A camera's tilting head hangs between two upright supports. This one also leads the wires into the head. Datum, in mm: tilt axis at x=y=0, y up, z outward from a plane 0.7 outside the head's flat side.

- Head: Ø14 hole in a wall from z −2.3 to −0.7; it turns 120° here.
- Floor: top at y −75.9, 1.6 thick, with a 10.2×1.8 slot centred at z 0.8; 2 mm screws come up at x ±14.2, z 4, and enter 4.4.
- Housing: inner radius 41.8 about a point at z −31.2 on the axis, widening below it; a Ø4.4 peg at x 0, z 4 hangs down to y 7.5.
- Wires: a 15-wire harness comes from inside at y −58 to −39, climbs outside and enters the head along the axis. Its plug, 20.5×4.2×3.3, must pass. Hold the wires against tugs.
- Load in a boxed drop: 50 N across the axis, or 92 N outward along it.
- Dry rooms; 100,000 a year.

Wires and bearing share one axis, so the trunnion is a tube. Its 13.7 mm outside runs in the head's hole with 0.15 mm a side. The 10.7 mm bore passes the plug end first. A collar 0.4 mm high keeps the head off the web.

The body is an ABS moulding, a channel 34 mm wide and 6.2 mm deep that opens outward for the harness. It draws along the axis, with a slide for the screw holes. In a drop, 50 N at 76 mm gives 3,800 N mm, or about 12 MPa in the 1.6 mm web (308 mm³).

A 14 × 20 mm window lets the harness out; above it a cable tie pulls the wires onto a saddle.

A tab in the floor's slot locates the foot, and two bosses take the screws. At the top a 4.7 mm notch fits round the housing's peg. Whether that peg bears the 92 N is to be tested.

The model, in CadQuery:

```python
"""Cable cheek."""

import math
import cadquery as cq

WALL = 1.6
RIB = 1.2
DRAFT, PIN_DRAFT = 1, 0.7
PLAY = 0.1  # a side, between located mouldings
LEAD_IN = 0.3
TILT_Z = 92.5
PILOT_D = 1.6
BOSS_D = 4.4
BEARING_Z = 15
FLOOR_TOP = BEARING_Z + WALL
TAB_W = 10
PEG_D = 4.4
SHELF_Z = 103.5
CHEEK_Y, CHEEK_W, CHEEK_DEPTH, SHELF_W, CHEEK_FOOT_X, CHEEK_FOOT_Y = 31.2, 34, 6.2, 26.6, 14.2, 35.2
TRUNNION_D, TRUNNION_L, TRUNNION_BORE, COLLAR_D, COLLAR_H = 13.7, 2.7, 10.7, 18, 0.4
WINDOW_W, WINDOW_Z0, WINDOW_Z1, TIE_Z, TIE_X, SADDLE_H = 14, 34, 54, 58, 5.8, 2.8
FOOT_BOSS_H = 7.5
UP = (True, True, False)
SLOPE = math.tan(math.radians(DRAFT))
PIN_SLOPE = math.tan(math.radians(PIN_DRAFT))


def lead_in(d, mouth, direction):
    """The chamfer at the mouth of a hole that runs along direction."""
    return cq.Workplane(
        obj=cq.Solid.makeCone(d / 2 + LEAD_IN, d / 2, LEAD_IN, cq.Vector(*mouth), cq.Vector(*direction))
    )


def pilot(mouth, direction, depth, d=PILOT_D):
    """A drafted hole for a tapping screw: d across, 3 mm in."""
    tip = d / 2 - (depth - 3) * PIN_SLOPE
    root = tip + depth * PIN_SLOPE
    hole = cq.Workplane(obj=cq.Solid.makeCone(root, tip, depth, cq.Vector(*mouth), cq.Vector(*direction)))
    return hole.union(lead_in(d, mouth, direction))


def foot_outline(origin, reach):
    """A screw boss tied to the wall that lies reach below it."""
    r = BOSS_D / 2
    end = r + reach * SLOPE
    return (
        cq.Workplane("XZ", origin=origin)
        .moveTo(-r, 0)
        .threePointArc((0, r), (r, 0))
        .lineTo(end, -reach)
        .lineTo(-end, -reach)
        .close()
    )


CHEEK_FOOT, CHEEK_SHELF = FLOOR_TOP - TILT_Z, SHELF_Z - TILT_Z
CHEEK_SCREW_Z = CHEEK_FOOT_Y - CHEEK_Y


def cheek_outline(z, inset):
    half = [(CHEEK_W / 2, CHEEK_FOOT), (CHEEK_W / 2, 4), (SHELF_W / 2, CHEEK_SHELF)]
    outline = (
        cq.Workplane("XY", origin=(0, 0, z))
        .polyline(half + [(-x, y) for x, y in reversed(half)])
        .close()
    )
    return outline.offset2D(-inset, "intersection") if inset else outline


def cheek():
    """What both cheeks share: a channel with two feet, a trunnion, and a notch at the top for the shell's peg."""
    r = TRUNNION_D / 2
    part = cheek_outline(0, 0).extrude(CHEEK_DEPTH, taper=DRAFT)
    # the sole is square, for its seat
    part = part.union(
        cq.Workplane("XY", origin=(0, CHEEK_FOOT, 0)).box(CHEEK_W - 0.6, 0.5, CHEEK_DEPTH, centered=(True, False, False))
    )
    part = part.cut(cheek_outline(WALL, WALL).extrude(CHEEK_DEPTH, taper=-PIN_DRAFT))

    feet = [(side * CHEEK_FOOT_X, CHEEK_FOOT, CHEEK_SCREW_Z) for side in (-1, 1)]
    for foot in feet:
        part = part.union(foot_outline(foot, 3).extrude(-FOOT_BOSS_H))

    tab = cq.Workplane("XY", origin=(0, CHEEK_FOOT - (WALL - 0.2), 0)).box(
        TAB_W, WALL - 0.2, WALL, centered=(True, False, False)
    )
    trunnion = (
        cq.Workplane("XZ")
        .polyline([
            (0, 0),
            (COLLAR_D / 2, 0),
            (COLLAR_D / 2, -COLLAR_H),
            (r, -COLLAR_H),
            (r, LEAD_IN - TRUNNION_L),
            (r - LEAD_IN, -TRUNNION_L),
            (0, -TRUNNION_L),
        ])
        .close()
        .revolve(360, (0, 0), (0, 1))
    )
    part = part.union(tab).union(trunnion)

    for foot in feet:
        part = part.cut(pilot(foot, (0, 1, 0), FOOT_BOSS_H - 1.3))

    notch = (
        cq.Workplane("XY", origin=(0, CHEEK_SHELF, WALL))
        .rect(PEG_D + 3 * PLAY, 3 * WALL)
        .extrude(CHEEK_DEPTH, taper=-PIN_DRAFT)
    )
    window = (
        cq.Workplane("XY", origin=(0, (WINDOW_Z0 + WINDOW_Z1) / 2 - TILT_Z, 0))
        .box(WINDOW_W, WINDOW_Z1 - WINDOW_Z0, WALL, centered=UP)
        .edges("|Z")
        .fillet(3)
    )
    return part.cut(notch).cut(window)


def make_cable_cheek():
    bore = cq.Workplane("XY", origin=(0, 0, -TRUNNION_L)).circle(TRUNNION_BORE / 2).extrude(TRUNNION_L + WALL)
    ties = (
        cq.Workplane("XY", origin=(0, TIE_Z - TILT_Z, 0))
        .pushPoints([(-TIE_X, 0), (TIE_X, 0)])
        .rect(1.6, 3.2)
        .extrude(WALL)
    )
    # the tie draws the harness onto this saddle
    saddle = cq.Workplane("XY", origin=(0, TIE_Z - TILT_Z, WALL)).box(2 * TIE_X - 2, RIB, SADDLE_H, centered=UP)
    return (
        cheek()
        .cut(bore)
        .cut(lead_in(TRUNNION_BORE, (0, 0, WALL), (0, 0, -1)))
        .cut(ties)
        .union(saddle)
    )


result = make_cable_cheek()
```
